At the rear of a mobile robot the battery slides out through the sheet-metal shell, and this door closes the way; 60 a year. Take the shell's rear face as x = 0 and the height 84 mm below its flat top as z = 0. The opening is 312 mm wide. It starts at z = -77, runs up and over the shell's rounded top edge, whose outer radius is 12 mm, and ends on the top 20 mm in from the rear face. M4 nuts sit in the shell at y = ±168, z = ±50. Inside, the battery's handle comes within 3 mm of the rear face, and a bumper rail lies outside, its top at z = -80. The battery bay must breathe, and carriers above may drip.

Since the opening runs over an edge, I let the door do the same: one sheet, flat behind and rolled forward at the top. Its inner radius is 12 mm, so it lies on the shell's edge, and drips from above run over the joint.

The sheet is 1.5 mm DC01, laser-cut and powder coated. It lies on the outside of the shell, which keeps it clear of the handle. It is 356 mm wide and laps 22 mm at each side, where the four 4.5 mm screw holes are. On top it reaches 22 mm in, 2 mm past the opening. Below, it laps only 2 mm, because the bumper rail begins 1 mm further down.

Eighteen slots of 60 x 5 mm, in three columns, give about 53 cm² for air. They are all in the upright face, where no drip falls straight in, but what runs over the rounded top runs on down this face and across the slots. They have no hoods, so a plain face lets some of that water into the battery bay. A drip ledge therefore sits above the top row, which ends at z = 32.5: an angle of the same sheet, 230 mm long, to pass the slots by 10 mm at each side. Its upright leg lies on the door up to z = 50, and its outer leg slopes down to an edge at z = 34, 10 mm out from the door, where the water drops off in front of the slots. It is bonded on after coating, with an unbroken bead along its top edge, so that nothing runs down behind it. The ledge reaches 12 mm out from the shell; the bumper's rubber, 20 mm out, still touches first.

The model, in build123d:

```python
"""Battery door. Its top follows the shell's rounded edge."""

from build123d import *

SHEET_T = 1.5
CLEAR = {3: 3.4, 4: 4.5, 5: 5.5, 6: 6.6, 8: 9, 10: 11}  # clearance holes, ISO 273
SHELL_TOP = 215
EDGE_R = 12
DOORWAY, DOOR_W, DOOR_Z, DOOR_LAP, DOOR_SCREWS = (312, 154), 356, 131, (2, 22), (168, 50)  # battery door; lap: below the doorway, over the top
VENT, VENT_PITCH, VENTS = (60, 5), (75, 12), (3, 6)
LEDGE_L, LEDGE_OUT, LEDGE_Z = 230, 10, (50, 38, 34)  # drip ledge over the vents; heights: top edge, bend, drip edge
SIDES = (-1, 1)  # left, right


def quad(x, y):
    return [(i * x, j * y) for i in SIDES for j in SIDES]


def bent(outside, t, radii):
    """Section of bent sheet: its outer face, turning left at each corner, and the inner radii."""
    points = [Vector(p) for p in outside]
    normals = [Vector(0, 0, 1).cross(b - a).normalized() for a, b in zip(points, points[1:])]
    mitres = [normals[0], *((a + b) / (1 + a.dot(b)) for a, b in zip(normals, normals[1:])), normals[-1]]
    inside = [p + m * t for p, m in zip(points, mitres)]
    with BuildSketch() as section:
        Polygon(*points, *inside[::-1], align=None)
        for outer, inner, r in zip(points[1:], inside[1:], radii):
            fillet(section.vertices().sort_by_distance(outer)[0], r + t)
            fillet(section.vertices().sort_by_distance(inner)[0], r)
    return section.sketch


foot, head = -DOORWAY[1] / 2 - DOOR_LAP[0], SHELL_TOP + SHEET_T - DOOR_Z
with BuildPart() as door:
    extrude(Plane.XZ * bent([(SHEET_T, foot), (SHEET_T, head), (-DOOR_LAP[1], head)], SHEET_T, [EDGE_R]), DOOR_W / 2, both=True)
    # The ledge is a bent angle, bonded on after coating
    extrude(Plane.XZ * bent([(SHEET_T, LEDGE_Z[0]), (SHEET_T, LEDGE_Z[1]), (SHEET_T + LEDGE_OUT, LEDGE_Z[2])], SHEET_T, [SHEET_T]), LEDGE_L / 2, both=True)
    with BuildSketch(Plane.YZ):
        with Locations(*quad(*DOOR_SCREWS)):
            Circle(CLEAR[4] / 2)
        with GridLocations(*VENT_PITCH, *VENTS):
            SlotOverall(*VENT)
    extrude(amount=SHEET_T, mode=Mode.SUBTRACT)

result = door.part
```
